- Goes into a second mould, where the root of a propeller blade that turns anticlockwise from above is shot round it. It is there so that no plastic in the root is thick enough to set with voids.
- Datum: the blade's pivot axis, at mid-height.
- Finished root: an eye 40 mm across and 14 mm high with a 12.2 mm bore, which runs on square at that width and height to 21 mm from the pivot, then a neck 38 mm wide and 13.4 thick.
- By 120 mm from the pivot the blade is 87 mm wide, 30 mm of it ahead of the pivot's line, 6.5 mm thick, pitched 20 degrees and cambered 4%.
- The outer plastic must be at least 1 mm thick everywhere over the core.
- The second mould must be able to hold the core while plastic rushes in at the eye's end.
- The blade pulls outward with about 4 kN. It is of glass-filled nylon.
- 16,000 a year.

The core should shrink, swell and stretch with the blade round it, so it is of the same PA6-GF30, injection-moulded first.

I make it about a third of the root's thickness. The eye is 4.5 mm thick, which leaves 4.75 mm above and below, so all three layers set at a similar pace. It is 33 mm across, with 3.5 mm of new plastic round it. Toward the blade it runs on square to 20 mm from the pivot, where its trailing corner has just the 1 mm of cover that is asked for.

A boss, 18 mm wide at mid-height, stands up to the full 14 mm of the finished eye. The second mould shuts on its two ends, so the flow can't push the eye off the middle. The bore runs through it.

From the eye a tongue follows the blade's mean line, twist and camber included, out to 117 mm. It widens from about 25 to 53 mm and thins to 2.5 mm, so the skin is still about 1.9 mm over its middle and 1.3 mm at its edges. Past that point the blade is thin enough to be moulded solid. The tongue's edges are blunt, which lets it fill.

The boss alone would leave the tongue loose in the second mould. It stands 97 mm out from the eye. Even if it were 4.3 mm thick all the way, a pressure only 0.01 MPa higher on one face would bend its end by 1.5 × 0.01 × 97⁴ / (9,000 × 4.3³) = 1.9 mm, which is the whole skin. The boss is round, so the core could turn on it too. The tongue therefore has three 4 mm holes parallel to the bore: one 60 mm from the pivot, on the pivot's line, and two at 105 mm, 11 mm ahead of that line and 15 mm behind it. Shouldered pins in the second mould enter them from both faces and hold the tongue in place. They draw back once the mould is full, while the plastic is still soft enough to close behind them. From the first pin to the other two is 45 mm. Over that length the same pressure bends the tongue, even if it were 2.5 mm thick all the way, by only 0.16 × 0.01 × 45⁴ / (9,000 × 2.5³) = 0.05 mm.

CAD program (CadQuery, mm):

```python
"""Blade core CCW."""

import math
import cadquery as cq

ROTOR_D = 1575
BLADE_X = 55
EYE_H = 14
EYE_NECK = 21
SLEEVE_D = 12
BLADE_L = ROTOR_D / 2 - BLADE_X
BLADE_ROOT, BLADE_SHOULDER, BLADE_STATIONS, GATE_FLAT = 19, 120, 18, 0.3
BLADE_NECK, BLADE_WIDE, BLADE_TIP = (19, -19, 13.4, 0, 0), (30, -57, 6.5, 20, 4), (10, -20, 4.4, 4, 6)
CORE_END, CORE_T, CORE_CHORD, CORE_EYE, CORE_BOSS, SKIN = 140, 4.5, (0.8, 0.5), 33, 18, 2  # the thick root is moulded over a core, so that it sets without voids
CORE_PIN_D, CORE_PINS = 4, [(60, 0), (105, 11), (105, -15)]  # holes for the second mould's pins, which draw back once it is full


def sin(a):
    return math.sin(math.radians(a))


def tan(a):
    return math.tan(math.radians(a))


def blade_stations():
    """x, leading edge, trailing edge, thickness, pitch and camber, from the neck to the tip."""
    for k in range(BLADE_STATIONS + 1):
        t = k / BLADE_STATIONS
        x = BLADE_ROOT + (BLADE_L - BLADE_ROOT) * (0.3 * t + 0.7 * t * t)
        out, flare = (x - BLADE_SHOULDER) / (BLADE_L - BLADE_SHOULDER), sin(90 * min((x - BLADE_ROOT) / (BLADE_SHOULDER - BLADE_ROOT), 1)) ** 2
        yield x, *[neck + flare * (wide + out * (tip - wide) - neck) for neck, wide, tip in zip(BLADE_NECK, BLADE_WIDE, BLADE_TIP)]


def core_section(x, lead, trail, thick, pitch, camber):
    """A slab with blunt edges along the blade's mean line."""
    mean = lambda y: (y + 6) * tan(pitch) + (lead - trail) * camber / 100 * (1 - ((2 * y - lead - trail) / (lead - trail)) ** 2)
    front, back, half = lead * CORE_CHORD[0], trail * CORE_CHORD[1], min(CORE_T - 0.2, thick - 2 * SKIN) / 2
    side = [(front - 0.2, 0.6 * half), ((front + back) / 2, half), (back + 0.2, 0.6 * half)]
    points = [(front, 0), *side, (back, 0), *[(y, -h) for y, h in reversed(side)]]
    return cq.Wire.makePolygon([cq.Vector(x, y, mean(y) + h) for y, h in points], close=True)


def core_tongue():
    sections = [core_section(*station) for station in blade_stations() if station[0] < CORE_END]
    return cq.Workplane(obj=cq.Solid.makeLoft(sections))


def make_blade_core_ccw():
    r, corner = CORE_EYE / 2, 2
    neck = EYE_NECK - 1
    gate_x = GATE_FLAT - r
    gate_y = math.sqrt(r**2 - gate_x**2)
    boss = cq.Workplane("XY").circle(CORE_BOSS / 2).extrude(EYE_H / 2, taper=1)
    sleeve = cq.Workplane("XY").circle(SLEEVE_D / 2 + 0.1).extrude(EYE_H, both=True)
    pins = cq.Workplane("XY").pushPoints(CORE_PINS).circle(CORE_PIN_D / 2).extrude(EYE_H, both=True)
    return (
        cq.Workplane("XY")
        .moveTo(gate_x, -gate_y)
        .threePointArc((-r * sin(45), -r * sin(45)), (0, -r))
        .lineTo(neck - corner, -r)
        .tangentArcPoint((corner, corner))
        .lineTo(neck, r - corner)
        .tangentArcPoint((-corner, corner))
        .lineTo(0, r)
        .threePointArc((-r * sin(45), r * sin(45)), (gate_x, gate_y))
        .close()
        .extrude(CORE_T / 2, taper=1)
        .union(boss)  # the second mould shuts on it
        .mirror("XY", union=True)
        .cut(sleeve)
        .union(core_tongue())
        .cut(pins)  # the pins hold the tongue here
    )


result = make_blade_core_ccw()
```
